We need the member that anchors the mast slide's cylinder in the centre frame of a tracked demolition robot. Datum: the machine's centreline, floor level, y forward from the middle of the tracks.

The frame is a welded steel trough with inner side faces at x = ±222 mm. Each side wall has a hand hole to the cylinder's pin, from y = -385 to -255 and from z = 285 to 410, with 35 mm corners. Two rails, 40 wide, run along those faces with their undersides at z = 427. The cylinder's pin lies across the machine at y = -330, z = 390. Two 12 mm lugs at x = ±19 hold it; their feet are 64 mm tall and stand 40 mm behind the pin. The cylinder has a 40 mm bore and works at 180 bar, pushing and pulling along y.

Hoses and a lead pass beneath, so keep everything below z = 320 free. It is wet and gritty in there. 25 a year.

At 180 bar a 40 mm bore pushes 22.6 kN, and it lands in the middle of a 444 mm gap. Taken as a beam resting on the side walls, the plate sees 11.3 kN × 203 mm = 2.3 kN m.

A flat bar 100 high and 25 thick has a section modulus of 10,400 mm³, so the stress is 220 MPa. S355 carries that with margin, and the welded ends lower it further. At 15 mm thick it would be over 600 MPa.

The 100 mm height takes the lugs' 64 mm feet with room for their welds. The top edge meets the undersides of the rails and is welded there too, and the bottom edge ends at z = 327, above the hoses.

The plate reaches from y = -370 back to -395, so the front 15 mm of each end stands over a hand hole, with little wall to weld to. The weld down the full back edge carries the load by itself: 11.3 kN on 100 mm of fillet with a 4 mm throat is 28 MPa.

Nothing needs drilling, because the lugs are welded on. So the part is one saw cut from stock bar, 444 long to fit between the walls.

The part in FreeCAD (millimetres):

```python
"""Frame cross plate, drawn lying flat: x is the machine's x, y points up and z to the rear.

The origin is the middle of the front face, which takes the lugs.
"""

import FreeCAD as App
import Part
from FreeCAD import Vector

TUB_W = 460
TUB_T = 8
TUB_IN = TUB_W / 2 - TUB_T
CROSS_H = 100
CROSS_T = 25

result = Part.makeBox(2 * TUB_IN, CROSS_H, CROSS_T, Vector(-TUB_IN, -CROSS_H / 2, 0))
Part.show(result)
```
